- Clamps a 0.1 mm valve reed against the underside of a valve plate and stops it from turning.
- Datum: axis of an M3 button-head screw (head 5.7 × 1.65 mm) and the plate's face.
- The reed is 6.4 mm wide at the keeper and has a 3.1 mm hole on the datum and a 2.1 mm hole 5 mm behind it. The plate has a socket there, 2.1 mm wide and 1 mm deep.
- The reed must be free to bend from 4 mm in front of the datum, along a straight line.
- A piston rises beneath, 23 times a second. Its recess is 18 mm wide at the mouth and 12.8 mm at the floor. At the top of the stroke the floor is 3.2 mm from the plate.
- Air with traces of solvent vapour, no oil.
- Yearly need: 40,000.

Height decides the thickness. Reed and screw head take 1.75 mm of the 3.2 mm, so 1 mm of sheet leaves about 0.5 mm to the piston. It is still ten times as thick as the reed it presses flat.

The front edge lies 4 mm from the screw: the reed bends from there. Its corners have a radius of only 0.5 mm, which leaves 7 mm straight for a 6.4 mm reed. Corners of 1.5 mm would leave 5 mm, and the reed's sides would bend from up to 0.17 mm further back. The keeper is 8 mm wide and reaches 7.7 mm back, past the reed's second hole. Its tail is almost a half circle, so it stays inside the piston's round recess.

A separate pin would be one more part to lose in the cylinder. Instead a 2 mm pip is half-sheared out of the sheet, 0.6 mm high. It passes through the reed and enters the plate's socket by 0.5 mm, which keys all three.

304 sheet resists the vapour and takes the half-shear well. Blanking, piercing and pip come from one press tool, and tumbling removes the burrs.

The part in OpenSCAD (millimetres):

```openscad
// Reed keeper. Z = 0 is its face on the reed, 0.1 mm from the plate's face.
// Z points down to the piston, X to the reed's free end.

$fn = 96;

REED_HOLE = 3.1;
REED_TAIL = 7.7;
PIP = 5;
PIP_D = 2;
PIP_H = 0.6;
KEEPER_W = 8;
KEEPER_T = 1;
KEEPER_SIDE = [[-REED_TAIL, KEEPER_W / 2, 3.8], [KEEPER_W / 2, KEEPER_W / 2, 0.5]];  // x, y, corner radius; the front edge is straight across the reed
eps = 0.01;

module keeper_outline() {
    hull()
        for (p = KEEPER_SIDE, side = [-1, 1])
            translate([p[0] - sign(p[0]) * p[2], side * (p[1] - p[2])])
                circle(r = p[2]);
}

module keeper() {
    difference() {
        union() {
            linear_extrude(KEEPER_T) keeper_outline();
            // half-sheared pip
            translate([-PIP, 0, -PIP_H])
                cylinder(d = PIP_D, h = PIP_H + eps);
        }
        translate([0, 0, -eps])
            cylinder(d = REED_HOLE, h = KEEPER_T + 2 * eps);
        // dent behind the pip
        translate([-PIP, 0, KEEPER_T - PIP_H])
            cylinder(d = PIP_D, h = PIP_H + eps);
    }
}

keeper();
```
